A picker drives an orchard vehicle from a small control box on top of an arm. Design its lower part; a flanged lid with a gasket closes it. The datum is the middle of the underside, with y toward the rear.

- Lid: its top face lies 3.5 mm above the walls' edge. It is held by M4 screws from left and right at y = ±35, 49 mm high.
- In the lid: a joystick at (0, 0) and a stop button at (52, 22), both reaching 36 mm below its top face. Leave at least 20 mm under them for cables.
- Left wall: a 22 mm key switch. Right wall: a 12 mm toggle. Both at y = -20, 25 mm high.
- Underside: a bracket with M5 screws at (0, 3) and (0, 27); an M16 cable gland at (-50, 15).
- It is struck by hands and branches, and must keep out rain.
- Room: 180 x 130 x 70 mm. 60 a year.

Rain and knocks call for a tub with no open joints below the lid. I fold one sheet of 3 mm aluminium 5052-H32 up on four sides and TIG weld the corner seams. A moulded box would need a tool that 60 a year don't justify.

The tub is 160 x 110 x 58 mm. The height comes from the switches: 58 + 3.5 - 36 - 3 leaves 22.5 mm between them and the floor for cables.

The 3 mm sheet gives the two bracket screws a stiff seat, since every push on the joystick ends there. Their holes are 5.5 mm, and the gland's is 16.2.

The side walls have 22.3 and 12.2 mm holes for key switch and toggle. Two 5.4 mm holes in each take M4 clinch nuts for the lid, so its screws need no loose nuts inside.

CAD program (FreeCAD, mm):

```python
"""Head box. The corner seams are TIG welded shut; the beads aren't drawn"""

import math
import FreeCAD as App
import Part
from FreeCAD import Vector

BEND_R = {1: 1.5, 1.2: 1.5, 1.5: 2, 2: 2.5, 3: 4, 4: 5, 6: 8}  # inside radius by sheet thickness
CLEAR = {3: 3.2, 4: 4.5, 5: 5.5, 6: 6.6, 8: 9, 10: 11, 12: 13.5, 14: 15}  # clearance holes
CLINCH = {4: (5.4, 7.9, 2), 6: (8.7, 11, 4), 8: (10.5, 12.7, 5.5)}  # shank, body, height of the self-clinching nuts
HEAD_T = 3
HEAD = (160, 110, 58)
HEAD_SCREWS = (-35, 35)
HEAD_SCREW_Z = 49
HEAD_FEET = (3, 27)
HEAD_GLAND = (-50, 15)
PANEL_HOLE = 22.3
PANEL_Z = 25
PANEL_Y = -20
TOGGLE_D = 12


def flange(a, b, t, length, wider=0):
    """A bend up from the bottom's edge a to b and its straight leg. The bottom lies to the left of that edge's reverse, b to a."""
    span, bend = math.dist(a, b), t + BEND_R[t]
    # drawn with the edge along x and the outside towards +y
    section = Part.Face(Part.makePolygon([
        Vector(0, 0, 0), Vector(0, 0, t), Vector(span, 0, t), Vector(span, 0, 0), Vector(0, 0, 0)]))
    curve = section.revolve(Vector(0, 0, bend), Vector(1, 0, 0), 90)
    wall = Part.makeBox(span + 2 * wider, t, length, Vector(-wider, bend - t, bend))
    angle = math.degrees(math.atan2(b[1] - a[1], b[0] - a[0]))
    place = App.Placement(Vector(a[0], a[1], 0), App.Rotation(Vector(0, 0, 1), angle))
    return curve.fuse(wall).transformed(place.toMatrix())


HEAD_BEND = HEAD_T + BEND_R[HEAD_T]

t, x, y, leg, wider = HEAD_T, HEAD[0] / 2 - HEAD_BEND, HEAD[1] / 2 - HEAD_BEND, HEAD[2] - HEAD_BEND, BEND_R[HEAD_T] - 0.3

bottom = Part.makeBox(2 * x, 2 * y, t, Vector(-x, -y, 0))
box = bottom.multiFuse([
    flange((x, -y), (-x, -y), t, leg, wider),
    flange((-x, y), (x, y), t, leg, wider),
    flange((-x, -y), (-x, y), t, leg, wider),
    flange((x, y), (x, -y), t, leg, wider),
]).removeSplitter()

holes = [Part.makeCylinder(CLEAR[5] / 2, t, Vector(0, v, 0)) for v in HEAD_FEET]
holes.append(Part.makeCylinder(16.2 / 2, t, Vector(HEAD_GLAND[0], HEAD_GLAND[1], 0)))
for side, d in ((-1, PANEL_HOLE), (1, TOGGLE_D + 0.2)):  # key switch, mode switch
    outside, inward = side * HEAD[0] / 2, Vector(-side, 0, 0)
    holes.append(Part.makeCylinder(d / 2, t, Vector(outside, PANEL_Y, PANEL_Z), inward))
    for v in HEAD_SCREWS:
        holes.append(Part.makeCylinder(CLINCH[4][0] / 2, t, Vector(outside, v, HEAD_SCREW_Z), inward))

result = box.cut(holes)
Part.show(result)
```
